Fourteen magnets stand in the bore of a motor's steel can. At the open end something must hold their even spacing while the glue cures, and must close the bore up to the mouth.

Measure inwards from the mouth. The can's bore is 46.8 mm. The magnets end at 11.5 mm; each is 7.5 mm wide and 2 mm thick, with its back 23.35 mm from the axis. Epoxy will be spun into the bell afterwards to a bore of 42.3 mm, and this part has to dam it. A fixed sleeve 41 mm across stands inside, with sandy salt water flowing between.

The part turns with the can at up to 3,000 rpm. It must not lead flux from one magnet to the next. 150 a year.

A steel ring would short-circuit neighbouring poles, so this one is aluminium 6061-T6, turned from tube and then notched on the mill.

It is 46.7 mm outside, which leaves 0.05 mm all round for glue, and 42.3 mm inside, flush with the epoxy lining, so grit meets no step. That leaves 0.65 mm to the fixed sleeve. The solid ring is 11.5 mm long: one end stops at the magnets and dams the epoxy, the other lies level with the can's mouth.

Fourteen fingers reach 3 mm in between the magnets. The notches are 7.7 mm wide, so each magnet has 0.1 mm on either side, enough to slide in and still keep its pitch. The fingers are about 1.7 mm wide at the bore. A 0.4 mm lead-in helps the ring into the can.

The model, in build123d:

```python
"""Magnet spacer. A ring in the can's mouth whose fingers stand between the magnets.

z = 0 is where the magnets end; z points outwards, and the can's mouth is at z = 11.5.
"""

from build123d import *

LEAD_IN = 0.4
STACK_L = 40
CAN_L = 59
CAN_BORE = 46.8
POLES = 14
MAGNET_W = 7.5
GLUE_GAP = 0.05
MAGNET_FROM = 7.5  # the can's shoulder, from its rear end
BELL_BORE = 42.3  # of spacer and epoxy lining alike: grit that gets in at the mouth passes the sleeve
FINGER_L, NOTCH_W = 3, MAGNET_W + 0.2
SPACER_L = CAN_L - MAGNET_FROM - STACK_L
ON_FLOOR = (Align.CENTER, Align.CENTER, Align.MIN)
HANGING = (Align.CENTER, Align.CENTER, Align.MAX)


def rim(part, d, z):
    """The circular edges of diameter d at height z."""
    return part.edges().filter_by(GeomType.CIRCLE).filter_by(lambda e: abs(2 * e.radius - d) < 0.001 and abs(e.arc_center.Z - z) < 0.001)


d = CAN_BORE - 2 * GLUE_GAP
with BuildPart() as spacer:
    with Locations((0, 0, -FINGER_L)):
        Cylinder(d / 2, SPACER_L + FINGER_L, align=ON_FLOOR)
    Hole(BELL_BORE / 2)
    chamfer(rim(spacer, d, -FINGER_L) + rim(spacer, BELL_BORE, SPACER_L), LEAD_IN)
    with PolarLocations(BELL_BORE / 2, POLES):
        Box(NOTCH_W, NOTCH_W, FINGER_L, align=HANGING, mode=Mode.SUBTRACT)

result = spacer.part
```
